This conductor links one way of a throttle's plug to its motor, and is moulded into a plastic lid. From the tip of the plug's blade, y runs toward the lid.

- Plug: takes a 1.5 x 0.8 mm blade, free from y 0 to 10.
- Lid: plastic from y 18.5 to 21.3 is available to carry the conductor across.
- Motor: a sprung socket for the same blade section, facing the lid, 26.6 mm below the plug's blade and 4.4 mm to one side. Mouth at y 2.5, floor at y -3.5.
- On that same side the next conductor stands 4 mm away and runs 19.2 mm down.
- Current: 30 W at 13 V, so 2.3 A running; more for moments at stall.
- -40 to 140 °C, vibration.
- 200,000 a year.

One strip can be plug blade, lead and motor blade at once, with no joint to fail. It is brass C260, tinned, 0.76 mm thick and 1.5 wide: 1.14 mm² carries 2.3 A at 2.0 A/mm². Its heating at stall is to be tested.

Seen from the side it is a U. The blade runs to the lid, the lead goes down in the middle of the lid's plastic with 1 mm on each face, and the second blade comes back. Both bends have a 0.8 mm inner radius, just over the strip's thickness.

The 4.4 mm sidestep is a 45 degree slant at the bottom of the lead, where it passes below the neighbouring conductor. It is cut in the flat, so a progressive die can blank and bend the whole piece.

The motor blade enters its socket by 5 mm and stops 1 mm short of the floor. Both tips have 0.4 mm chamfers to find their way in.

The part in CadQuery (millimetres):

```python
"""Motor terminal."""

from math import cos, radians, sin, tan
import cadquery as cq

SHAFT_Z = 29
MODULE_1, PINION_TEETH, WHEEL_TEETH = 0.8, 12, 52
MODULE_2, IDLER_TEETH, SECTOR_TEETH = 1, 12, 46
IDLER_ANGLE, MOTOR_Z = 167, 27
SOCKET_R = 12
SOCKET_ANGLE = 125
SOCKET_Y = 38.5
SHROUD = (-57.7, 63.4)
BLADE_W = 1.5
BLADE_T = 0.76
BLADE_PITCH = 4
BLADE_Y = 41
BLADE_R = 0.8
BLADE_TIP = 0.4
LEAD_Y = 60.9
JOG_RISE = 2.6


def polar(r, angle, about=(0, 0)):
    return about[0] + r * cos(radians(angle)), about[1] + r * sin(radians(angle))


SHAFT = (0, SHAFT_Z)
IDLER = polar(MODULE_2 * (IDLER_TEETH + SECTOR_TEETH) / 2, IDLER_ANGLE, SHAFT)
MOTOR_GAP = MODULE_1 * (PINION_TEETH + WHEEL_TEETH) / 2
MOTOR = (IDLER[0] - (MOTOR_GAP**2 - (IDLER[1] - MOTOR_Z) ** 2) ** 0.5, MOTOR_Z)
SOCKETS = [polar(way * SOCKET_R, SOCKET_ANGLE, MOTOR) for way in (-1, 1)]
BLADE_XS = [SHROUD[0] + (k - 2.5) * BLADE_PITCH for k in range(6)]  # motor -, motor +, ground, 5 V, signals 1 and 2


def terminal_strip(end, width):
    """The blade, the run down inside the lid, and the pin into the motor's socket."""
    t = BLADE_T / 2
    knee = BLADE_R + t
    outer = BLADE_R + BLADE_T
    run, pin, tip = LEAD_Y - BLADE_Y, end[0] - SHROUD[1], end[1] - BLADE_Y
    return (
        cq.Workplane("YZ")
        .workplane(offset=-BLADE_W / 2)
        .moveTo(0, t)
        .lineTo(run - knee, t)
        .tangentArcPoint((outer, -outer))
        .lineTo(run + t, pin + knee)
        .tangentArcPoint((-outer, -outer))
        .lineTo(tip, pin - t)
        .lineTo(tip, pin + t)
        .lineTo(run - knee, pin + t)
        .tangentArcPoint((BLADE_R, BLADE_R))
        .lineTo(run - t, -knee)
        .tangentArcPoint((-BLADE_R, BLADE_R))
        .lineTo(0, -t)
        .close()
        .extrude(width)
    )


def terminal(end, jog=0):
    """Above its pin the run slants aside by the jog, at 45 degrees."""
    w, step = BLADE_W / 2, end[0] + JOG_RISE - SHROUD[1]

    def edge(side):
        miter = side * tan(radians(22.5))
        return [(side, w), (side, step + jog + miter), (jog + side, step + miter), (jog + side, -SHROUD[1])]

    part = terminal_strip(end, BLADE_W + jog)
    if jog:
        front = cq.Workplane("XZ", origin=(0, -10, 0)).polyline(edge(-w) + edge(w)[::-1]).close().extrude(-40)
        part = part.intersect(front)
    return part.edges("|Z").filter(lambda e: abs(e.Length() - BLADE_T) < 0.01).chamfer(BLADE_TIP)


def motor_lead(k):
    """The inner end and the jog of the lead from blade k to its socket."""
    return (SOCKETS[k][1], SOCKET_Y), SOCKETS[k][0] - BLADE_XS[k]


result = terminal(*motor_lead(1))
```
